Goods for a hotel guest travel in this bin, the upper of two in a delivery robot. It lies on its side, open to the front. Datum: the back of the front wall, and the top of the shelf below.

- Hold at least 18 litres and 7.5 kg; spills must not run forward by themselves.
- The bin slides in from behind between uprights 288 mm apart, under a roof 231 mm above the shelf. Two screw heads hang 3.5 mm below the roof, 331 mm behind the datum and 120 mm to each side of the centre line. The shelf ends 301 mm behind the datum.
- Its rim meets a foam seal and stops 1.4 mm behind the datum. Two lips on the wall, with outer faces 277 mm apart, locate it from inside.
- One 4.2 mm tapping screw through the rear cover holds it, 349 mm behind the datum and 114 mm up, on the centre line.
- Guests see and wipe the inside.
- 2,000 a year.

The bin reaches 337 mm behind the wall, but its opening is only 222.5 mm high. A sheet drawn that deep would thin at the back corners, so I mould it in ABS with a steady 2.5 mm wall.

The core needs draft, 0.7 degrees a side, or about 4 mm over the depth. A sloping floor would send a spill to the front or make goods slide, so the floor stays level and the ceiling takes both drafts.

Outside it is 283 mm wide, which leaves 2.5 mm to each upright. The rim is 227.5 mm high outside, all that the screw heads under the roof leave, so it goes in a little low and is lifted onto the shelf once it is past them. Inside the rim it is 278 mm wide, with half a millimetre beside each lip. The volume is about 20 litres. Inside corners of 12.5 mm, and 7.5 mm at the back, are easy to wipe.

A boss on the back wall takes the single screw. Below it is a small tab for the sprue, so the gate mark stays out of sight.

The part in build123d (millimetres):

```python
"""Upper liner, in the robot's coordinates: x runs to the rear and z up. The brief's datum lies at x = -151, z = 679."""

import math
from build123d import *

X = Vector(1, 0, 0)
Z = Vector(0, 0, 1)
WALL = 3
THIN_WALL = 2.5
DRAFT = 0.7
BOSS_D, PILOT_D = 8.2, 3.5  # for 4.2 tapping screws
JAMB_X = -154
FRONT_SEAM_X = JAMB_X + WALL
LINER_W, LINER_DEPTH, LINER_R = 283, 337, 15
LINERS = {"lower": (394, 656), "upper": (679, 906.5)}
LINER_BOSS_X = FRONT_SEAM_X + LINER_DEPTH + 12
SEAL_GAP = 1.4


def rod(at, way, d, length, draft=0.0):
    """A round bar from a point along a direction; with draft it grows on its way."""
    plane = Plane(origin=at, z_dir=way)
    if draft:
        return Solid.make_cone(d / 2, d / 2 + length * math.tan(math.radians(draft)), length, plane)
    return Solid.make_cylinder(d / 2, length, plane)


def pilot(tip, way, depth):
    """The cored hole of a screw boss."""
    return rod(tip, way, PILOT_D, depth, -0.5)


def facing(at, way):
    """A sketch plane that looks along x or y, with its own x level."""
    return Plane(origin=at, x_dir=Z.cross(way), z_dir=way)


def tapered(plane, w, h, r, length, draft=DRAFT):
    """A block with rounded corners that grows by its draft along the plane's normal."""
    with BuildPart() as block:
        for along, more in ((0, 0), (length, length * math.tan(math.radians(draft)))):
            with BuildSketch(plane.offset(along)):
                if r:
                    RectangleRounded(w + 2 * more, h + 2 * more, r + more)
                else:
                    Rectangle(w + 2 * more, h + 2 * more)
        loft(ruled=True)
    return block.part


def liner_body(which, inset):
    """A bin on its side. Its floor is level, so the ceiling takes both drafts."""
    z0, z1 = LINERS[which]
    with BuildPart() as body:
        for depth in (SEAL_GAP, LINER_DEPTH - inset):
            less = depth * math.tan(math.radians(DRAFT))
            with BuildSketch(facing((FRONT_SEAM_X + depth, 0, (z0 + z1) / 2 - less), X)):
                RectangleRounded(LINER_W - 2 * (inset + less), z1 - z0 - 2 * (inset + less), LINER_R - inset)
        loft(ruled=True)
        fillet(body.faces().sort_by(Axis.X)[-1].edges(), 10 - inset)
    return body.part


GATE_TAB = 14
which = "upper"

tip = (LINER_BOSS_X, 0, sum(LINERS[which]) / 2)
with BuildPart() as p:
    add(liner_body(which, 0) - liner_body(which, THIN_WALL))
    add(rod(tip, -X, BOSS_D, 13, 2))
    add(pilot(tip, -X, 12), mode=Mode.SUBTRACT)
    add(tapered(facing(Vector(tip) - Z * GATE_TAB, -X), 9, 2.4, 0, 13, 1.5))  # the sprue is cut from this tab

result = p.part
```
